A cam lifts a toy drummer's right arm through this lever and then lets it drop. Datum: the shoulder axis, seen from the robot's right, x forward, y up, in mm; angles from +x, arm at rest.

- Shoulder shaft: a 1.5 square cut from 2.0 round, turned 22.1 degrees. The lever slides over a round 1.5 end to reach it, then must sit tight.
- Cam: centred at (8.5, −2.4), 3.4 wide, turning clockwise. Its radius grows from 1.6 to 6.6, then drops. It must lift the arm at least 30 degrees and be clear by 0.4 at rest.
- Arm spring: a hook of 0.25 wire at 4.2 from the axis, at −122 degrees.
- Stop: a frame lug 7.3 from the axis. Its face runs 1.2 beside the radial line at −119.5 degrees, on the clockwise side, and ends the fall.
- If the arm is held, the cam pushes with up to 8 N.
- 30,000 a year.

One flat stamping can do all three jobs, so I use 0.8 mm DC01 with a beak for the cam and a tail for spring and stop.

The beak's nose has a radius of 0.4 mm and sits 7.2 mm from the axis. Between 0.4 mm off the cam's base and its peak, that gives 38 degrees of lift. The underside is cut back, so that only the nose meets the rising cam. With 8 N on it, the slimmest part, 1.5 mm high and 3.8 mm from the nose, sees 30 / (0.8 × 1.5² / 6) = 100 MPa.

The tail stands 115 degrees from the beak. It is 2.4 mm wide, so its edge meets the lug one degree past rest, and 8.3 mm long, to reach beyond 7.3 mm. A 0.8 mm hole takes the spring's hook.

The 1.44 mm square hole is also pierced round at 1.6 mm. It slips over the shaft's end and grips only beside the square's corners.

The model, in FreeCAD:

```python
"""Lever. The cam lifts its beak; the arm spring hooks into its tail, which ends the fall on the frame's lug. Its square clocks it to the arm.
The origin is on the shoulder axis; x runs along the beak, which at rest points 3.5 degrees below forward."""

import FreeCAD as App
import Part
from FreeCAD import Vector
from math import acos, atan2, cos, degrees, hypot, radians, sin, tan

TIN = 0.2  # tinplate of the casing
PLATE = 0.5  # motor frame and legs
BACK_Y = 11.5  # flat back
SHOULDER = (1.5, 45.8)
RIGHT_ARM_REST = 22.1
ARBOR = (0.6, 34.6)
SHAFT_D = 1.5
SHAFT_PLAY = 0.1
TIGHT = 0.06
MODULE = 0.4
MAIN_TEETH = 48
PINION_TEETH = 10
PINION_ANGLE = 49
CYMBAL_CAM = (1.6, 6.6)
CAM_RELIEF = 0.4  # at rest the nose stays this far off the cam's base
LEVER_L = 7.2
LEVER_T = 0.8
LEVER_NOSE_R = 0.4
LEVER_BOSS_D = 4.0
LEVER_SQUARE = 1.5
TAIL_L = 8.3
TAIL_W = 2.4
ARM_WIRE = 0.25
ARM_COIL_R = 1.3
LONG_LEG = 12.0
SHORT_LEG = 4.0
HOOK_HOLE = 0.8
LONG_LEG_WAY = 142
SHORT_LEG_WAY = 266


def polar(r, angle, about=(0, 0)):
    return about[0] + r * cos(radians(angle)), about[1] + r * sin(radians(angle))


def bearing(a, b):
    """The direction from a to b, in degrees."""
    return degrees(atan2(b[1] - a[1], b[0] - a[0]))


FRAME_BACK = BACK_Y - 2 * TIN - ARBOR[0]
CRANK = polar(MODULE * (MAIN_TEETH + PINION_TEETH) / 2, 180 + PINION_ANGLE)
CAMSHAFT = (CRANK[0], -CRANK[1])
ARM_AXIS = (SHOULDER[0] - ARBOR[0], SHOULDER[1] - ARBOR[1])


def outline(corners):
    """A face through corners (x, y) or (x, y, radius)."""
    points = [Vector(c[0], c[1], 0) for c in corners]
    arcs, ends = [], []
    for i, corner in enumerate(corners):
        p = points[i]
        if len(corner) < 3:
            arcs.append(None)
            ends.append((p, p))
            continue
        radius = corner[2]
        u = (points[i - 1] - p).normalize()
        v = (points[(i + 1) % len(points)] - p).normalize()
        half = u.getAngle(v) / 2
        reach = radius / tan(half)
        start, end = p + u * reach, p + v * reach
        middle = p + (u + v).normalize() * (radius / sin(half) - radius)
        arcs.append(Part.Arc(start, middle, end).toShape())
        ends.append((start, end))
    edges = []
    for i, arc in enumerate(arcs):
        if arc:
            edges.append(arc)
        edges.append(Part.LineSegment(ends[i][1], ends[(i + 1) % len(ends)][0]).toShape())
    return Part.Face(Part.Wire(edges))


LONG_TIP = polar(LONG_LEG, LONG_LEG_WAY, polar(ARM_COIL_R, LONG_LEG_WAY + 90))
HOOK_AT = polar(SHORT_LEG, SHORT_LEG_WAY, polar(ARM_COIL_R, SHORT_LEG_WAY - 90))
HOOK_EYE = polar((HOOK_HOLE - ARM_WIRE) / 2 - 0.01, bearing((0, 0), HOOK_AT) + 90, HOOK_AT)  # the hook bears on its wall
SEAT_ANGLE = degrees(acos((FRAME_BACK - PLATE - ARM_WIRE / 2 - ARM_AXIS[0]) / hypot(*LONG_TIP)))
RIGHT_SPRING_TURN = 180 - SEAT_ANGLE - bearing((0, 0), LONG_TIP)
TAIL_WAY = bearing((0, 0), HOOK_EYE) + RIGHT_SPRING_TURN
CAM_SEEN = (ARM_AXIS[0] - CAMSHAFT[0], CAMSHAFT[1] - ARM_AXIS[1])
lever_angle = lambda r: degrees(acos((hypot(*CAM_SEEN) ** 2 + LEVER_L**2 - (r + LEVER_NOSE_R) ** 2) / (2 * hypot(*CAM_SEEN) * LEVER_L)))
LEVER_WAY = bearing((0, 0), CAM_SEEN) + lever_angle(CYMBAL_CAM[0] + CAM_RELIEF)

r, boss, tail = LEVER_NOSE_R, LEVER_BOSS_D / 2, TAIL_WAY - LEVER_WAY
beak = [(0, -boss), (3.4, 0.45, 2), (LEVER_L - r - 0.1, 0.5, 0.4), (LEVER_L - r, -r, r - 0.02), (LEVER_L + r, -r, r - 0.02), (LEVER_L + r - 0.2, 1.9, 1.2), (0, boss)]
tail_bar = [(0, -TAIL_W / 2, 0.4), (TAIL_L, -TAIL_W / 2, 0.4), (TAIL_L, TAIL_W / 2, 0.4), (0, TAIL_W / 2, 0.4)]
origin, up = Vector(0, 0, 0), Vector(0, 0, 1)

part = outline(beak).extrude(up * LEVER_T)
part = part.fuse(Part.makeCylinder(boss, LEVER_T)).removeSplitter()
part = part.fuse(outline(tail_bar).extrude(up * LEVER_T).rotated(origin, up, tail)).removeSplitter()

side = LEVER_SQUARE - TIGHT
square = Part.makeBox(side, side, LEVER_T, Vector(-side / 2, -side / 2, 0))
part = part.cut(square.rotated(origin, up, RIGHT_ARM_REST - LEVER_WAY))
part = part.cut(Part.makeCylinder((SHAFT_D + SHAFT_PLAY) / 2, LEVER_T))  # it slips over the shaft's journals, and grips only beside the square's corners
part = part.cut(Part.makeCylinder(HOOK_HOLE / 2, LEVER_T, Vector(*polar(hypot(*HOOK_EYE), tail), 0)))

result = part.removeSplitter()
Part.show(result)
```
